- A gearmotor turns a hardened steel worm by a flat tang in a slot across the worm's nose. This part keeps the two prongs beside the slot from being forced apart.
- Datum: the tip of the nose.
- Nose: 7.78 mm across and 7.2 mm long.
- Slot: 3.6 mm wide and 6 mm deep. The tang is 6 mm wide.
- Ahead: a fixed plate, 0.8 mm from the tip.
- Behind: a bearing's inner ring, 8.2 mm from the tip.
- Around: a fixed bore of 18 mm.
- Torque: up to 2.9 N m, in both directions.
- Greased, dry housing; 300 a year.

The tang presses near its two edges, about 4 mm apart, so 2.9 N m becomes 2.9 / 0.004 = 725 N on a prong. A plain ring round both prongs carries that, partly as tension but mostly as bending, since the prongs pull it oval.

- **Wall:** 12 mm outside and 7.80 mm inside leave 2.1 mm. Taken as a free ring of 4.95 mm mean radius, pulled at two opposite points, it bends most at those points: 0.318 × 725 × 4.95 = 1141 N mm. Its section modulus is 7.2 × 2.1² / 6 = 5.29 mm³, so it sees 216 MPa, about a quarter of the 900 MPa at which quenched and tempered 42CrMo4 yields.
- **Length:** 7.2 mm, as long as the nose. It covers the full depth of the slot and stays 1 mm off the bearing.
- **Clearance:** 3 mm to the fixed bore all round.
- **Fit:** the bore is reamed 0.02 mm over the nose and the ring is glued on. A press fit would squeeze the prongs onto the tang.

It is turned from bar and needs no second operation beyond facing.

The model, in CadQuery:

```python
"""Worm collar. It keeps the tang from spreading the worm's slot."""

import cadquery as cq

LIFT_PIVOT = (108, 52.5)
FRAME_X = (62, 146)
WORM_SEATS = (71, 138.5)

WORM_NOSE, WORM_NOSE_R = FRAME_X[0] + 0.8 - LIFT_PIVOT[0], 3.89


def ring(bore, outside, length):
    return cq.Workplane("XY").circle(outside / 2).circle(bore / 2).extrude(length)


result = ring(2 * WORM_NOSE_R + 0.02, 12, WORM_SEATS[0] - LIFT_PIVOT[0] - WORM_NOSE - 1)
```
